- Job: the right-hand lifting surface of a 13 kg drone that cruises at 120 km/h or more. It must come off for repair.
- Datum: aircraft axis; x to the right, y forward, z up.
- Root: butts against a fuselage fairing at x = 104, which spans y 483 to 652, 24 mm thick, centred on z = 5.
- Spar: a 12 mm tube along x at y = 605, z = 3, reaching to x = 180. It stays in the wing.
- Pin: 4 mm, at y = 535, z = 5, 12 mm deep in the wing. The left wing's pin lies elsewhere.
- Load: 127 N of lift, centred about 115 mm outside the root.
- Room: x up to 475 mm, set by the transport bay; rotor discs turn behind y = 300.
- Outdoors, in rain and sun.
- 50 a year.

At 50 a year, a tapered hollow shape with its fittings built in suits powder printing. I print it in PA12, root down, and paint it.

The wing reaches x = 377. Its chord falls from 159 mm at the root to 61 at the tip, and its leading edge sweeps forward. The spar stays within about 22 mm of the thickest line of the section, where there is room for it.

The skin is 1.2 mm thick, with a web along the span that measures 1 mm along y and, as it slants forward, is 0.9 mm thick. Two ribs hold the spar, at the root and at x = 168 to 183, so lift goes into the tube at two places whose middles lie 66 mm apart. The spar's 12.4 mm bore leaves 0.2 mm all round for epoxy. A solid block at the root takes the pin, which stops the wing from turning about its spar.

Both cells stay open at the root, so loose powder comes out. Beyond x = 333 the section is thin, and I leave it solid.

The model, in CadQuery:

```python
"""Right wing."""

import math
import cadquery as cq

FAR = 300  # reach of a cut that goes right through
GAP, BOND = 0.3, 0.2  # play beside a printed piece, and a bond line
LINE = 1.2
FOIL_WALL, EDGE = 1.2, 2.6  # skin, and thickness of a trailing edge
WEB_T, WEB_AT = 1, 0.45  # spanwise web, and its share of the chord from the trailing edge
WING = [(104, 485, 644, 22, 5), (358, 648, 734, 6.5, -6), (377, 663, 724, 4, -7)]
WING_LINES = [[(511, 134), (567, 221)], [(527, 143), (573, 214)], [(620, 291), (662, 350)]]
FOIL_LINE_DEPTH = 0.3
PLATE_T = 1.5
WING_FRAME_Y = 596
SLEEVE_D = 15
WING_SPAR_D = 12
WING_SPAR_Y, WING_SPAR_Z, WING_SPAR_X = WING_FRAME_Y + PLATE_T + SLEEVE_D / 2, 3, (12, 180)
WING_PIN_D = 4
WING_PIN_L = 24
WING_PINS_Y = (535, 525)  # right and left differ, so that a wing fits its own side only


def block(x, y, z):
    """A box between the given limits."""
    size = (x[1] - x[0], y[1] - y[0], z[1] - z[0])
    return cq.Workplane("XY", origin=(x[0], y[0], z[0])).box(*size, centered=False)


def rod(d, point, length):
    """A cylinder along the span."""
    return cq.Workplane("YZ", origin=point).circle(d / 2).extrude(length)


def foil_line(points):
    """A thin wall along a line (y, span) of the wing."""
    (y0, x0), (y1, x1) = points
    return (
        cq.Workplane("XY", origin=((x0 + x1) / 2, (y0 + y1) / 2, 0))
        .transformed(rotate=(0, 0, math.degrees(math.atan2(y1 - y0, x1 - x0))))
        .rect(math.hypot(x1 - x0, y1 - y0), LINE)
        .extrude(FAR, both=True)
    )


def foil_section(span, trailing, leading, thickness, height, inset):
    peak = leading - 0.38 * (leading - trailing)
    half, edge = thickness / 2, min(EDGE, 0.8 * thickness) / 2
    if inset:
        end = max(edge, inset + 0.6)
        trailing = peak - (peak - trailing) * math.sqrt((half - end) / (half - edge)) + inset
        leading, half, edge = leading - 1.8 * inset, half - inset, end - inset
    side = [(peak - (peak - trailing) * u, edge + (half - edge) * (1 - u * u)) for u in (1, 0.75, 0.5, 0.25, 0)]
    side += [(peak + (leading - peak) * math.sin(t), half * math.cos(t)) for t in map(math.radians, (20, 40, 58, 74))]
    points = [(span, y, height + h) for y, h in side] + [(span, leading, height)] + [(span, y, height - h) for y, h in side[::-1]]
    points = [cq.Vector(*p) for p in points]
    return cq.Wire.assembleEdges([
        cq.Edge.makeSpline(points, parameters=list(range(len(points)))),
        cq.Edge.makeLine(points[-1], points[0]),
    ])


def foil(rows, inset=0.0):
    """A wing through its rows; with inset, the room inside it."""
    return cq.Workplane(obj=cq.Solid.makeLoft([foil_section(*row, inset) for row in rows], True))


def between(a, b, share):
    return tuple(u + (v - u) * share for u, v in zip(a, b))


def web(rows):
    """A thin wall along the span, through its rows."""
    line = [(span, trailing + WEB_AT * (leading - trailing)) for span, trailing, leading, *_ in rows]
    rim = [(x, y + WEB_T) for x, y in line] + line[::-1]
    return cq.Workplane("XY", origin=(0, 0, -30)).polyline(rim).close().extrude(60)


pin_y = WING_PINS_Y[0]

root = WING[0][0]
room = foil([between(WING[0], WING[1], -0.01), between(WING[0], WING[1], 0.9)], FOIL_WALL)
for x0, x1 in ((root - 5, root + 8), (WING_SPAR_X[1] - 12, WING_SPAR_X[1] + 3)):  # ribs round the spar
    room = room.cut(block((x0, x1), (WING_SPAR_Y - 14, WING_SPAR_Y + 14), (-30, 30)))
room = room.cut(block((root - 5, root + WING_PIN_L / 2 + 2), (pin_y - 6, pin_y + 6), (-30, 30)))
room = room.cut(web([between(WING[0], WING[1], -0.02), WING[1]]))

panel = foil(WING)
for line in WING_LINES:
    panel = panel.cut(foil_line(line).cut(foil(WING, FOIL_LINE_DEPTH)))
panel = (
    panel.cut(room)
    .cut(rod(WING_SPAR_D + 2 * BOND, (0, WING_SPAR_Y, WING_SPAR_Z), WING_SPAR_X[1]))
    .cut(rod(WING_PIN_D + GAP, (root, pin_y, WING[0][4]), WING_PIN_L / 2))
)

result = panel
```
